Design the case of the left wheel arm of a 4.7 kg floor robot. It holds motor and gears, and swings about the motor's axis. Datum: that axis, x towards the wheel axle, z outboard from the motor's mounting face.

- Motor, inboard: can 27.7 x 37.8, boss 10, M2.5 threads at y ±8.
- Two gears of 31.8 diameter on 2 mm pins at x 19.6 and 39.2; one of 37.4 at x 61.6, on an axle in a 10 x 6 bush. Gears fill z 2.6 to 16.1; a screwed lid closes them in.
- Wheel: radius 36 about the axle, z -1.5 to -17.5.
- Inner pivot bearing: bore 32.3, z -20.5 to -24.4. The outer pivot is on the lid: a 10 mm trunnion, its shoulder at z 22.9.
- Seen from outboard, clockwise from x: a spring hook pulls 16 N at radius 24.5, 115°; a switch lever, its tip at z -5, is pushed at radius 23.5, 129°.

Hair and dust about. 30,000 a year.

Everything here hangs on the gear centres, so one stiff moulding carries them all: PA6-GF30, injection moulded and parted at the floor, with the gear tray on one side and the motor sleeve on the other.

The tray is 16.5 mm deep with a 2 mm floor. It follows the gears like a belt and closes hair out. Pins press into 1.98 mm seats on bosses, the bush into a 9.92 mm bore, and three screw bosses take the lid.

The sleeve doubles as the inner pivot. It has a 28.2 mm bore for the motor and is 34 mm outside, well inside the 25.6 mm radius where the tyre begins. At z -20.1 it steps down to a 32 mm journal, and the shoulder, with the lid's, sets the arm's place along its axis.

A horn, 7 x 3 mm, takes the spring. At the sleeve it bends with 16 N x 7.5 mm = 120 N mm, about 5 MPa. Beside it a 3.5 mm peg reaches 8 mm inboard and overlaps the lever's tip.

CAD program (CadQuery, mm):

```python
"""Left arm case."""

import math
import cadquery as cq

THIN = 2
DRAFT, LEAD_IN, LAND, PRESS = 0.6, 0.3, 3, 0.08
CORNER = 1
SMALL = dict(d=2.2, head=4.2, head_h=1.8, boss=4.8, pilot=1.7, clear=2.5)  # ST2.2 thread former
PINION = 12
COMPOUND = 44
WHEEL_GEAR = 52
MODULE = 0.7
FACE = 4
PIN_SEAT = 1.98
MOTOR_D = 27.7
MOTOR_BOSS = 10
MOTOR_SCREW = 8
STAGE = MODULE * (PINION + COMPOUND) / 2
WHEEL_D = 72
ARM_DEPTH = 16.5
PIVOT_Z = 56
ARM_L = 2 * STAGE + MODULE * (PINION + WHEEL_GEAR) / 2
ARM_SLOPE = math.degrees(math.asin((PIVOT_Z - WHEEL_D / 2) / ARM_L))
ARM_RADII, ARM_SCREWS = (13.5, 19, 19, 22), [(1.5 * STAGE, 17.4), (1.5 * STAGE, -17.4), (ARM_L + 22.3, 0)]
ARM_PINS = (0.8, 1.7)
GEAR_Z = 2.6
SLEEVE_D = 34
JOURNAL_D = 32
ARM_SHOULDERS = (-20.1, 22.9)
HORN_R, HORN_W, HORN_T, HORN_LEAN = 24.5, 7, 3, 6
TRIP_R = 23.5
TRIP_LEAN = 20
TRIP_PIN = (3.5, 8)


def lean(height, angle=DRAFT):
    return abs(height) * math.tan(math.radians(angle))


def polar(r, angle, centre=(0, 0)):
    return centre[0] + r * math.cos(math.radians(angle)), centre[1] + r * math.sin(math.radians(angle))


def belt(z, *circles):
    """The outline at height z of a belt round circles (x, y, r) that stand in a straight row."""
    (xa, ya, _), (xb, yb, _) = circles[0], circles[-1]
    way = math.degrees(math.atan2(yb - ya, xb - xa))
    spreads = [
        math.degrees(math.acos((r0 - r1) / math.hypot(x1 - x0, y1 - y0)))
        for (x0, y0, r0), (x1, y1, r1) in zip(circles, circles[1:])
    ]

    def at(circle, angle):
        return polar(circle[2], way + angle, circle[:2])

    first, last = circles[0], circles[-1]
    middle = list(zip(circles[1:-1], spreads, spreads[1:]))
    path = cq.Workplane("XY", origin=(0, 0, z)).moveTo(*at(first, spreads[0]))
    path = path.threePointArc(at(first, 180), at(first, -spreads[0]))
    for circle, a, b in middle:
        path = path.lineTo(*at(circle, -a)).threePointArc(at(circle, -(a + b) / 2), at(circle, -b))
    path = path.lineTo(*at(last, -spreads[-1])).threePointArc(at(last, 0), at(last, spreads[-1]))
    for circle, a, b in reversed(middle):
        path = path.lineTo(*at(circle, b)).threePointArc(at(circle, (a + b) / 2), at(circle, a))
    return path.close()


def boss(d, spots, z0, z1, taper=DRAFT):
    """Round bosses from z0, where they have their size, to z1; draft narrows them on the way."""
    return cq.Workplane("XY", origin=(0, 0, z0)).pushPoints(spots).circle(d / 2).extrude(z1 - z0, taper=taper)


def turned(profile, spots=((0, 0),)):
    """Revolves a profile of (radius, height) about each spot."""
    body = cq.Workplane("XZ").polyline(profile).close().revolve(360, (0, 0, 0), (0, 1, 0)).val()
    return cq.Workplane("XY").pushPoints(spots).eachpoint(lambda loc: body.moved(loc))


def bores(d, spots, z0, z1, lead=LEAD_IN, drafted=False):
    """Holes from z0, where they have a lead-in, to z1; drafted ones narrow beyond a straight land."""
    way, r = math.copysign(1, z1 - z0), d / 2
    mouth = [(r + lead, z0), (r, z0 + way * lead)] if lead else [(r, z0)]
    foot = [(r, z0 + way * LAND), (r - lean(abs(z1 - z0) - LAND), z1)] if drafted else [(r, z1)]
    return turned([(0, z0), *mouth, *foot, (0, z1)], spots)


def gear_levels(face):
    """Heights of the two compound gears and the output gear over a case's floor."""
    return [GEAR_Z + k * (face + 0.5) for k in range(3)]


ARM_SPOTS = [(0, 0), (STAGE, 0), (2 * STAGE, 0), (ARM_L, 0)]
HORN_ANGLE = 90 + ARM_SLOPE + HORN_LEAN


def arm_body(z0, z1, by=0):
    """The arm's drafted body, its outline at z0 grown by that much."""
    circles = [(*spot, r + by) for spot, r in zip(ARM_SPOTS, ARM_RADII)]
    inner = belt(z0, *circles[:3]).extrude(z1 - z0, taper=DRAFT)
    outer = belt(z0, *circles[2:]).extrude(z1 - z0, taper=DRAFT)
    return inner.union(outer)


side = 1

horn, levels, bore, shoulder = polar(HORN_R, -side * HORN_ANGLE), gear_levels(FACE), MOTOR_D / 2 + 0.25, ARM_SHOULDERS[0]
trip = polar(TRIP_R, -side * (HORN_ANGLE + TRIP_LEAN - HORN_LEAN))
root = polar(SLEEVE_D / 2 - 1, -side * HORN_ANGLE)

case = (
    arm_body(0, ARM_DEPTH)
    .union(boss(SLEEVE_D, [(0, 0)], 0, THIN))
    .union(belt(0, (*root, HORN_W / 2), (*horn, HORN_W / 2)).extrude(HORN_T))
    .union(belt(0, (*root, HORN_W / 2 - 0.2), (*trip, 2.8)).extrude(HORN_T))
    .union(boss(TRIP_PIN[0], [trip], 0, -TRIP_PIN[1]))  # it works the drop switch
)

pocket = arm_body(ARM_DEPTH, THIN, lean(ARM_DEPTH - THIN) - THIN).faces("<Z").edges().fillet(CORNER)
case = case.cut(pocket)

# the sleeve round the motor is the arm's inner pivot
case = case.union(
    turned(
        [
            (bore, 0),
            (SLEEVE_D / 2, 0),
            (SLEEVE_D / 2 - 0.22, shoulder),
            (JOURNAL_D / 2, shoulder),
            (JOURNAL_D / 2 - 0.06, shoulder - 5.4),
            (bore + 0.28, shoulder - 5.4),
        ]
    )
)

case = case.union(boss(SMALL["boss"], ARM_SCREWS, ARM_DEPTH, 0, -DRAFT))
case = case.cut(bores(SMALL["pilot"], ARM_SCREWS, ARM_DEPTH, THIN, drafted=True))

for spot, level, foot in zip(ARM_SPOTS[1:], levels, ARM_PINS):
    case = case.union(boss(5.2, [spot], THIN, level - 0.1))
    case = case.cut(bores(PIN_SEAT, [spot], level - 0.1, foot))

case = case.union(boss(13.6, ARM_SPOTS[3:], THIN, 6))
case = case.cut(bores(10 - PRESS, ARM_SPOTS[3:], 6, 0))  # 6 x 10 x 6 bush
case = case.cut(bores(2.4, [horn], 0, HORN_T, lead=0))

case = case.cut(bores(MOTOR_BOSS + 0.1, [(0, 0)], 0, THIN))
case = case.cut(bores(2.8, [(0, MOTOR_SCREW), (0, -MOTOR_SCREW)], 0, THIN, lead=0))

result = case
```
